This case covers two gears on a robot's measuring arm and carries the encoder that they drive. Depths count from the arm's flat face. The encoder's axis lies 36 mm from the wheel axle's, along a line 46 degrees above aft. Each gear is 38 mm over its teeth, which fill 1 to 7 mm; its 24 mm hub goes on to 13 mm, with an M3 set screw at 10 mm. The encoder has a 58 mm body, a 50 mm pilot 3 mm long and, from the pilot's end face, three M4 threads on a 42 mm circle, one straight up, and a 15 mm shaft. Its 5 mm lead leaves upward, 15 mm ahead of its axis, and needs holding. The arm has 3.4 mm holes 20 mm either side of the line's midpoint and 26 mm beyond the encoder's axis, and 3 mm dowel holes 26 mm from that axis, at +75 and -55 degrees to the line. Mud and splashes. Five a year.

Gear mesh depends on the distance between the two axes, so one piece sets the encoder's place and two dowels fix that piece to the arm. I mill it from a block of aluminium 6061-T6, 20 mm deep, and anodise it.

The outline wraps radii of 24 and 31 mm round the two axes. Inside, a 14 mm deep room clears the gear teeth by 1.5 mm. The 6 mm floor has a 50 mm seat, 2 mm deep, for the encoder's pilot. That puts the encoder's face at 18 mm, and its shaft reaches to 3 mm, through most of the gear.

The encoder's screws go in from inside. Their circle cuts the room's wall, so each has a 9 mm niche for its head, with 4 mm of floor under it. Three blind M3 threads take the screws from the arm.

An M5 threaded hole in the side lets a key reach the encoder gear's set screw, and is then plugged. A horn above the encoder carries the lead's clip.

The part in build123d (millimetres):

```python
"""Gear case.

x runs aft, y up, and z away from the arm, from its flat face. The origin is the arm's pivot;
the wheel axle (ROLLER) lies 91 mm aft of it and 11.5 mm below.
ARM_Z, CASE_Z and GEAR_Z count from the robot's middle plane.
"""

import math
from build123d import *

PIVOT_X, PIVOT_Z = 210, 64
ROLLER_X, ROLLER_D = 301, 105
ROLLER = (ROLLER_X - PIVOT_X, ROLLER_D / 2 - PIVOT_Z)
MODULE = 1
TEETH = 36
GEAR_ANGLE = 46
GEAR_W = 6
GEAR_L = 12
GEAR_Z = 65


def polar(r, degrees, about=(0, 0)):
    return about[0] + r * math.cos(math.radians(degrees)), about[1] + r * math.sin(math.radians(degrees))


ENCODER = polar(MODULE * TEETH, GEAR_ANGLE, ROLLER)
ENCODER_PILOT = 50
ENCODER_PCD = 42
ARM_Z = 56
ARM_T = 8
CASE_Z, CASE_L, CASE_FLOOR, CASE_SEAT = ARM_Z + ARM_T, 20, 6, 2
CASE_LOW_R, CASE_HIGH_R = 24, 31
CASE_ROOM_R, CASE_HOLE, CASE_NICHE, CASE_PLUG = 20.5, 20, 9, 5
HORN, HORN_R = (ENCODER[0] - 4.5, ENCODER[1] + 48), 8
KEY_ANGLE, KEY_Z = GEAR_ANGLE - 35, GEAR_Z + (GEAR_W + GEAR_L) / 2 - CASE_Z  # way in for a hexagon key
CASE_WAIST = polar(MODULE * TEETH / 2, GEAR_ANGLE, ROLLER)
CASE_SCREWS = [polar(20, GEAR_ANGLE + 90, CASE_WAIST), polar(20, GEAR_ANGLE - 90, CASE_WAIST), polar(26, GEAR_ANGLE, ENCODER)]
CASE_TAP, DOWEL_DEEP = 9.5, 6
CASE_DOWELS = [polar(26, GEAR_ANGLE + 75, ENCODER), polar(26, GEAR_ANGLE - 55, ENCODER)]
PITCH = {3: 0.5, 4: 0.7, 5: 0.8, 6: 1, 8: 1.25}
CLEAR = {3: 3.4, 4: 4.5, 5: 5.5}
LEAD_IN = 0.3
DOWN = (Align.CENTER, Align.CENTER, Align.MAX)


def at(origin, z=(0, 0, 1), x=None):
    return Location(Plane(origin=origin, x_dir=x, z_dir=z))


def bore(d, depth):
    Cylinder(d / 2, depth, align=DOWN, mode=Mode.SUBTRACT)


def tapped(d, depth, drilled=None):
    """A blind thread at its major diameter, and the tap drill's hole below it."""
    bore(d, depth)
    bore(d - PITCH[d], drilled or depth + 3 * PITCH[d])


def belt_line(*circles):
    """The outline that a band takes round circles (centre, radius), listed anticlockwise."""
    touches = []
    for (p, r), (q, s) in zip(circles, circles[1:] + circles[:1]):
        angle = math.degrees(math.atan2(q[1] - p[1], q[0] - p[0]) - math.acos((r - s) / math.dist(p, q)))
        touches.append((angle, polar(r, angle, p), polar(s, angle, q)))
    with BuildSketch() as outline:
        with BuildLine():
            for (p, r), (before, _, start), (after, end, on) in zip(circles, touches[-1:] + touches, touches):
                ThreePointArc(start, polar(r, before + (after - before) % 360 / 2, p), end)
                Line(end, on)
        make_face()
    return outline.sketch


def case_circles():
    return [(ROLLER, CASE_LOW_R), (ENCODER, CASE_HIGH_R)]


ENCODER_SCREWS = [polar(ENCODER_PCD / 2, 90 + 120 * k, ENCODER) for k in range(3)]


def gear_room():
    with BuildSketch() as room:
        with Locations(ROLLER, ENCODER):
            Circle(CASE_ROOM_R)
        fillet([v for v in room.vertices() if math.dist((v.X, v.Y), CASE_WAIST) < CASE_ROOM_R * 0.6], 2)
    return room.face()


def horn_outline():
    return belt_line(*case_circles(), (HORN, HORN_R), ((HORN[0] - 12, HORN[1]), HORN_R))


with BuildPart() as case:
    extrude(belt_line(*case_circles()), amount=CASE_L, dir=(0, 0, 1))
    with BuildSketch(Plane.XY.offset(CASE_L)):
        add(horn_outline())  # the horn carries the lead's clip
    extrude(amount=-CASE_FLOOR)
    extrude(gear_room(), amount=CASE_L - CASE_FLOOR, dir=(0, 0, 1), mode=Mode.SUBTRACT)
    with Locations((*ENCODER, CASE_L)):
        CounterBoreHole(CASE_HOLE / 2, ENCODER_PILOT / 2, CASE_SEAT, CASE_FLOOR)
        Cone(ENCODER_PILOT / 2, ENCODER_PILOT / 2 + LEAD_IN, LEAD_IN, align=DOWN, mode=Mode.SUBTRACT)
    with Locations((*HORN, CASE_L)):
        bore(4, CASE_FLOOR)
    with Locations(*[at((*p, 0), (0, 0, -1)) for p in ENCODER_SCREWS]):
        bore(CASE_NICHE, CASE_L - CASE_FLOOR)
        bore(CLEAR[4], CASE_L)
    with Locations(*[at((*p, 0), (0, 0, -1)) for p in CASE_SCREWS]):
        tapped(3, CASE_TAP)
    with Locations(*[at((*p, 0), (0, 0, -1)) for p in CASE_DOWELS]):
        bore(3, DOWEL_DEEP)
    with Locations(at((*polar(CASE_HIGH_R + 1, KEY_ANGLE, ENCODER), KEY_Z), (*polar(1, KEY_ANGLE), 0))):
        bore(CASE_PLUG, CASE_HIGH_R)  # plugged way in for the set screw's key

result = case.part
```
